A lathe's tool turret rides on this part, down a 35 degree slope. Datum: the middle of four runner blocks, at their tops; x toward the spindle, y downhill.

- Blocks: at x ±86, y ±117; 60 wide, 110 long, 39 high; M8 on 40 x 40. One edge must align the spindle-side pair.
- Turret base: 47 mm up, x 6 to 158, y -13 to 207. M12 at x 26, 82, 138 and y -1, 195; two 8 mm dowels, at x 54, y -1 and at x 110, y 195.
- Feed nut's yoke, beneath: M10 at x ±30, y 19 and 47; two 8 mm dowels at x ±12, y 33.
- Oil distributor's support, on top: M6 at x 17 and 73, y -164.
- Oil hose's clip, on top: M5 at x 154.5, y -118.
- Way cover, on the side away from the spindle: M6 at y -158, -60, 38 and 136, 5 mm up.
- Saddle: 41 mm down, between the rails 16 mm.
- Loads: the cut presses one block with 7.0 kN and pulls another with 5.0 kN; 4 kN acts along the slope.
- Coolant and chips around; 300 a year.

Blocks and turret base set the outline: 296 x 385 mm covers both, and the plate is 47 mm thick to bring the turret to its height.

A skirt hangs down 35 mm on each side, 6 mm clear of the saddle. The spindle-side one lines up its two blocks; the other stands 1 mm off and carries two M6 push screws. From solid iron, the space between the skirts would cost 233 x 385 x 35 mm, or 23 kg of chips, so the plate is sand cast in GJL-300. Its top is ground for the turret.

The block screws pass 36 mm of iron, and the yoke's 34 mm. Their heads lie 3 mm below the top, because the turret's base covers some of them.

Two pockets underneath, 20 mm deep, take out about 2.7 kg. Between them the plate keeps its full thickness, where the yoke brings in the feed force. Dowel holes fix the yoke and the turret.

The part in FreeCAD (millimetres):

```python
"""Cross slide. The brief's datum lies at (0, 78, 198) here; in names and comments v is y, and n is z."""

import math

import FreeCAD as App
import Part
from FreeCAD import Vector

PITCH = {5: 0.8, 6: 1, 8: 1.25, 10: 1.5, 12: 1.75, 16: 2, 20: 2.5}
CORE = {5: 4.2, 6: 5, 8: 6.8, 10: 8.5, 12: 10.2, 16: 14, 20: 17.5}
CLEAR = {5: 5.5, 6: 6.6, 8: 9, 10: 11, 12: 13.5, 16: 17.5}
COUNTERBORE = {5: 10, 6: 11, 8: 14.5, 10: 17.5, 12: 20}
CLIP_EAR = 8.5
MILLED_BREAK = 0.3
POCKET_DRAFT = 2
BLOCK_TOP = {35: 55, 30: 45}
BLOCK_WIDTH = {35: 70, 30: 60}
BLOCK_HOLES = {35: 50, 30: 40}
HOUSING_BACK = 8
NUT_LENGTH = 65
BUFFER_LENGTH = 22
DOWEL = 8
DOWEL_SUNK = 14
X_RANGE = (-120, 140)
X_SHOULDER = -77
X_NUT = HOUSING_BACK + BUFFER_LENGTH - X_RANGE[0] + NUT_LENGTH
SADDLE_X = 568
SADDLE_TOP = 153
X_SPAN = 172
SLIDE_X, SLIDE_V = (-136, 160), (-95, 290)
SLIDE_UNDER, SLIDE_TOP, SKIRT_BOTTOM = SADDLE_TOP + BLOCK_TOP[30], 245, 163
X_BLOCKS = [(side * X_SPAN / 2, v) for v in (-39, 195) for side in (-1, 1)]
YOKE_BOLTS, YOKE_BOLT_Z, YOKE_DOWELS, YOKE_GRIP = (60, 28), -27, 24, 34
SLIDE_POCKET, SLIDE_POCKETS_V = (44, 20), ((-68, 56), (158, 256))
UPSTAND = (116, 18, 35)
UPSTAND_BOLTS = 56
X_BLOCK_GRIP, PUSH_SCREW_N, SLIDE_COVER_PITCH, SLIDE_COVER_N = 36, 190, 98, 203
TURRET_X, TURRET_V = 560, 175
TURRET_BOLT_X = 98
TURRET_BOLTS = [(side * TURRET_BOLT_X, z) for side in (-1, 1) for z in (34, 90, 146)]
TURRET_DOWELS = [(-TURRET_BOLT_X, 62), (TURRET_BOLT_X, 118)]
SLIDE_OUTLETS = (45, 218)  # x, n
FEED_D = 6
UNION_AT = (166, -70)
HOSE_CLIP_V = -40

UP, DOWN, INWARD = Vector(0, 0, 1), Vector(0, 0, -1), Vector(1, 0, 0)


def square_of(side, x=0, y=0):
    return [(x + i * side / 2, y + j * side / 2) for i in (-1, 1) for j in (-1, 1)]


def block(x, y, z):
    """A box between the limits x, y and z."""
    return Part.makeBox(x[1] - x[0], y[1] - y[0], z[1] - z[0], Vector(x[0], y[0], z[0]))


def outline(x, y, z, radius):
    """A rectangle between the limits x and y at height z, with rounded corners."""
    centres = [
        (x[1] - radius, y[0] + radius, 270),
        (x[1] - radius, y[1] - radius, 0),
        (x[0] + radius, y[1] - radius, 90),
        (x[0] + radius, y[0] + radius, 180),
    ]
    arcs = [Part.makeCircle(radius, Vector(cx, cy, z), UP, a, a + 90) for cx, cy, a in centres]
    edges = []
    for arc, following in zip(arcs, arcs[1:] + arcs[:1]):
        edges += [arc, Part.makeLine(arc.Vertexes[-1].Point, following.Vertexes[0].Point)]
    return Part.Wire(edges)


def drafted(x, y, z0, z1, radius, end, angle=POCKET_DRAFT):
    """An outline on z0 that narrows toward z1; end is the radius of its edges there."""
    inset = (z1 - z0) * math.tan(math.radians(angle))
    narrow = outline((x[0] + inset, x[1] - inset), (y[0] + inset, y[1] - inset), z1, radius - inset)
    body = Part.makeLoft([outline(x, y, z0, radius), narrow], True, True)
    return body.makeFillet(end, [e for e in body.Edges if e.BoundBox.ZMin > z1 - 0.01])


def drilled(places, d, depth, into=DOWN):
    """Blind holes from each place, with the drill's point below their depth."""
    tools = []
    for p in places:
        tools.append(Part.makeCylinder(d / 2, depth, p, into))
        tools.append(Part.makeCone(d / 2, 0, 0.3 * d, p + into * depth, into))
    return tools


def tapped(places, d, depth, into=DOWN):
    """Blind threads from each place, with the core hole and the drill's point below them."""
    r, run_out = CORE[d] / 2, 2 * PITCH[d]
    tools = []
    for p in places:
        tools.append(Part.makeCylinder(d / 2, depth, p, into))
        tools.append(Part.makeCylinder(r, run_out, p + into * depth, into))
        tools.append(Part.makeCone(r, 0, 0.6 * r, p + into * (depth + run_out), into))
    return tools


def screw_holes(places, d, grip, sunk):
    """Clearance holes down from where the heads bear, and counterbores above."""
    tools = []
    for p in places:
        tools.append(Part.makeCylinder(CLEAR[d] / 2, grip, p, DOWN))
        tools.append(Part.makeCylinder(COUNTERBORE[d] / 2, sunk, p, UP))
    return tools


X_BLOCK_HEADS = [Vector(*p, SLIDE_UNDER + X_BLOCK_GRIP) for at in X_BLOCKS for p in square_of(BLOCK_HOLES[30], *at)]
SKIRT = (X_SPAN + BLOCK_WIDTH[30]) / 2
PUSH_SCREWS = [Vector(SLIDE_X[0], v, PUSH_SCREW_N) for _, v in X_BLOCKS[::2]]
YOKE_V = X_SHOULDER + X_NUT + YOKE_BOLT_Z
YOKE_HEADS = [Vector(side * YOKE_BOLTS[0] / 2, YOKE_V + row * YOKE_BOLTS[1] / 2, SLIDE_UNDER + YOKE_GRIP) for side in (-1, 1) for row in (-1, 1)]
YOKE_PINS = [Vector(side * YOKE_DOWELS / 2, YOKE_V, SLIDE_UNDER) for side in (-1, 1)]
UPSTAND_SEATS = [Vector(SLIDE_OUTLETS[0] + side * UPSTAND_BOLTS / 2, SLIDE_V[0] + UPSTAND[1] / 2, SLIDE_TOP) for side in (-1, 1)]
SLIDE_COVER_THREADS = [Vector(SLIDE_X[0], SLIDE_V[0] + 15 + SLIDE_COVER_PITCH * k, SLIDE_COVER_N) for k in range(4)]


def turret_seat(x, z):
    """A place under the turret, on the top of the slide."""
    return Vector(TURRET_X - SADDLE_X + z, TURRET_V + x, SLIDE_TOP)


SLIDE_TOP_THREADS = {  # places, size, depth
    "upstand": (UPSTAND_SEATS, 6, 14),
    "turret": ([turret_seat(*p) for p in TURRET_BOLTS], 12, 26),  # they also take the eyes that lift the slide
    "hose clip": ([Vector(UNION_AT[0] - FEED_D / 2 - CLIP_EAR, HOSE_CLIP_V, SLIDE_TOP)], 5, 10.5),
}
RISER_PINS = [turret_seat(*p) for p in TURRET_DOWELS]


def slide_pockets():
    half, depth = SLIDE_POCKET
    return [drafted((-half, half), v, SLIDE_UNDER, SLIDE_UNDER + depth, 12, 8) for v in SLIDE_POCKETS_V]


def slide_casting():
    """Parted along its top."""
    slide = block(SLIDE_X, SLIDE_V, (SLIDE_UNDER, SLIDE_TOP))
    for x in ((SLIDE_X[0], -SKIRT - 1), (SKIRT, -SLIDE_X[0])):  # the blocks are pushed against the right skirt
        slide = slide.fuse(block(x, SLIDE_V, (SKIRT_BOTTOM, SLIDE_UNDER)))
    return slide.removeSplitter().cut(slide_pockets())


holes = screw_holes(YOKE_HEADS, 10, YOKE_GRIP, SLIDE_TOP - SLIDE_UNDER - YOKE_GRIP)
holes += screw_holes(X_BLOCK_HEADS, 8, X_BLOCK_GRIP, SLIDE_TOP - SLIDE_UNDER - X_BLOCK_GRIP)
for threads in SLIDE_TOP_THREADS.values():
    holes += tapped(*threads)
holes += tapped(SLIDE_COVER_THREADS, 6, 12, INWARD)
holes += drilled(RISER_PINS, DOWEL, DOWEL_SUNK + 2)
holes += drilled(YOKE_PINS, DOWEL, DOWEL_SUNK + 2, UP)
holes += [Part.makeCylinder(6 / 2, -SLIDE_X[0] - SKIRT, p, INWARD) for p in PUSH_SCREWS]
slide = slide_casting().cut(holes).removeSplitter()


def is_outer(edge):
    """Whether an edge is on the top, the skirts' bottom or the left side, or upright on the right side."""
    box = edge.BoundBox

    def at_x(x):
        return abs(box.XMin - x) < 0.01 and abs(box.XMax - x) < 0.01

    def at_z(z):
        return abs(box.ZMin - z) < 0.01 and abs(box.ZMax - z) < 0.01

    return at_z(SLIDE_TOP) or at_z(SKIRT_BOTTOM) or at_x(SLIDE_X[0]) or (at_x(SLIDE_X[1]) and box.YLength < 0.01)


result = slide.makeChamfer(MILLED_BREAK, [e for e in slide.Edges if is_outer(e)])
Part.show(result)
```
